Below the flywheel the clutch housing is open, and this cover keeps road dirt out and comes off for inspection. Measured back from the housing's front face and down from the crankshaft's axis, the housing's lip starts 46 mm down and slopes 13 degrees downwards to the rear. It has M6 threads 26 mm along the slope, 185 either side of centre, and 124 mm along, 130 either side. Inside, a starter ring 295 mm across turns from 10 to 24 mm behind the face. In front, the sump's half-round end, 79 mm in radius, comes within 2.5 mm of the face. The crankcase's underside is level with the crankshaft's axis, and the sump's flange hangs 3 mm below it. From there down to the lip the housing's front is open too, on both sides of the sump's end and out to 171 mm from centre. The sump's drain plug, 180 mm down, ends 18 mm ahead of the face and must come out with this cover in place. It sees only stones and splashes; 100,000 a year.

Nothing loads this cover but stones, so it is 1.5 mm DC01 sheet, blanked, drawn in two stages, trimmed, pierced, spot-welded to its two ears and painted. Its body is part of a drum of 158 mm outside radius, which leaves 9 mm round the starter ring's teeth. The drain plug lies 22 mm below the drum's lowest point, so a spanner still reaches it.

The front wall stands 10 mm ahead of the housing's face: 18 mm from the ring, and 8 mm from the plane where the plug's head ends. There it would meet the sump's half-round end, so it has a notch of 83 mm radius, 4 mm clear.

The front wall stops 44 mm below the crankcase, and alone it would leave a gap about 90 mm wide on each side of the sump's end, where stones would get through to the starter ring. So an ear of the same sheet is spot-welded inside it on each side, with three welds. The ears keep the notch's 83 mm radius, rise to 6 mm below the crankcase, which clears the sump's flange by 3 mm, and reach 175 mm from centre, 4 mm past the housing's opening. Their outer ends, and their lower edges outside the bowl, are turned back 6 mm towards the housing and end 2.5 mm short of its face, so the cover still comes straight down. No gap round the ears is wider than 6 mm; grit and splashes can still pass there.

Water or leaked oil 9 mm deep in the bowl would reach the ring and be thrown about the clutch, so a 10 mm hole drains the drum at its lowest. It lies 30 mm behind the housing's face, where the drum is still level but the ring has ended, so a stone that flies straight up through it misses the teeth.

The rear wall leans inward and joins the drum with a 44 mm radius; the front corner has 14 mm. Both help the sheet to draw. Over a sharp corner at the bowl's mouth the sheet would tear, so it turns into the flange with an 8 mm radius on the underside. A flat flange follows the sloping lip, with four 6.6 mm holes for the M6 screws.

CAD program (FreeCAD, mm):

```python
"""Clutch pan.

x runs to the rear along the crankshaft's axis, and z up; the housing's front face is at x = REAR.
"""

import FreeCAD as App
import Part
from FreeCAD import Vector

SHEET = 1.5
REAR = 622
SADDLE_R = 72
BELL_SLOPE = 13
BELL_LIP = -46
DUST_PLANE = App.Placement(Vector(REAR, 0, BELL_LIP), App.Rotation(Vector(0, 1, 0), BELL_SLOPE))
CLUTCH_NOTCH = SADDLE_R + 11
DUST_BOLTS = [(u, s * v) for u, v in ((26, 185), (124, 130)) for s in (-1, 1)]
MOUTH_R = 8  # on the underside, where the bowl turns into the flange
EAR_X = 612 + SHEET - 0.1  # inside the front wall, and sunk 0.1 into it by the welds
EAR_Y, EAR_TOP, EAR_LOW, EAR_LIP = 175, -6, -45, 6
DRAIN_X, DRAIN_D = REAR + 30, 10


def rims(shape):
    """The full circles among the edges, from front to rear."""
    return sorted((e for e in shape.Edges if len(e.Vertexes) == 1), key=lambda e: e.CenterOfMass.x)


def clutch_pan_form(inset):
    """All above the sheet's underside, drawn in by inset: the round bowl, turned about the x axis, and the flange round its mouth."""
    profile = Part.makePolygon([
        Vector(612 + inset, 0, 0),
        Vector(612 + inset, 158 - inset, 0),
        Vector(690 - inset * 0.6, 158 - inset, 0),
        Vector(722 - inset, 60, 0),
        Vector(722 - inset, 0, 0),
        Vector(612 + inset, 0, 0),
    ])
    bowl = Part.Face(profile).revolve(Vector(0, 0, 0), Vector(1, 0, 0), 360)
    bowl = bowl.makeFillet(44 - inset, [rims(bowl)[1]])
    bowl = bowl.makeFillet(14 - inset, [rims(bowl)[0]])

    flange = Part.makeBox(800, 800, 300, Vector(-400, -400, inset - SHEET))
    flange.Placement = DUST_PLANE
    form = bowl.fuse(flange)

    # The mouth is the hole in the flange's underside
    underside = next(f for f in form.Faces if len(f.Wires) > 1)
    mouth = min(underside.Wires, key=lambda w: w.Length)
    return form.makeFillet(MOUTH_R + inset, mouth.Edges)


def ear_form(inset):
    """The outer part of an ear, turned back below and at its end, and drawn in by inset."""
    form = Part.makeBox(
        EAR_LIP,
        EAR_Y - inset - 135,
        EAR_TOP - EAR_LOW - inset,
        Vector(EAR_X + inset, 135, EAR_LOW + inset),
    )
    corner = max(form.Edges, key=lambda e: e.CenterOfMass.y - e.CenterOfMass.z)
    form = form.makeFillet(8 - inset, [corner])
    # The bend runs on from the lower front edge round the corner
    bend = min(form.Edges, key=lambda e: e.CenterOfMass.x + e.CenterOfMass.z)
    return form.makeFillet(3 - inset, [bend])


# Outline of the sheet, seen along z
lip = [(REAR + 1, 194), (698, 194), (769, 106)]
side = [(610, 140), (REAR + 1, 158), *lip]
outline = side + [(x, -y) for x, y in side[::-1]] + side[:1]
trim = Part.Face(Part.makePolygon([Vector(x, y, -300) for x, y in outline])).extrude(Vector(0, 0, 400))
for corner_x, radius in ((698, 50), (769, 12)):
    corners = [
        e for e in trim.Edges
        if e.BoundBox.ZLength > 1 and abs(e.CenterOfMass.x - corner_x) < 1e-4
    ]
    trim = trim.makeFillet(radius, corners)

# Bowl below the dust plane, with a flat flange around it
pan = clutch_pan_form(0).common(trim).cut(clutch_pan_form(SHEET))

# Ears that close the front on both sides of the sump's end; each reaches down inside the front wall for its spot welds
plate = [(40, EAR_TOP), (135, EAR_TOP), (135, -40), (132, -40), (120, -72), (40, -72), (40, EAR_TOP)]
ear = Part.Face(Part.makePolygon([Vector(EAR_X, y, z) for y, z in plate])).extrude(Vector(SHEET, 0, 0))
ear = ear.fuse(ear_form(0).cut(ear_form(SHEET))).removeSplitter()
pan = pan.fuse(ear).fuse(ear.mirror(Vector(0, 0, 0), Vector(0, 1, 0)))

# Notch round the sump's half-round end, bolt holes, and the drain at the drum's lowest, behind the starter ring
notch = Part.makeCylinder(CLUTCH_NOTCH, 22, Vector(600, 0, 0), Vector(1, 0, 0))
pan = pan.cut(notch)
for u, v in DUST_BOLTS:
    bolt = Part.makeCylinder(6.6 / 2, 8, Vector(u, v, -4))
    bolt.Placement = DUST_PLANE
    pan = pan.cut(bolt)
drain = Part.makeCylinder(DRAIN_D / 2, 30, Vector(DRAIN_X, 0, -170))
pan = pan.cut(drain)

result = pan.removeSplitter()
Part.show(result)
```
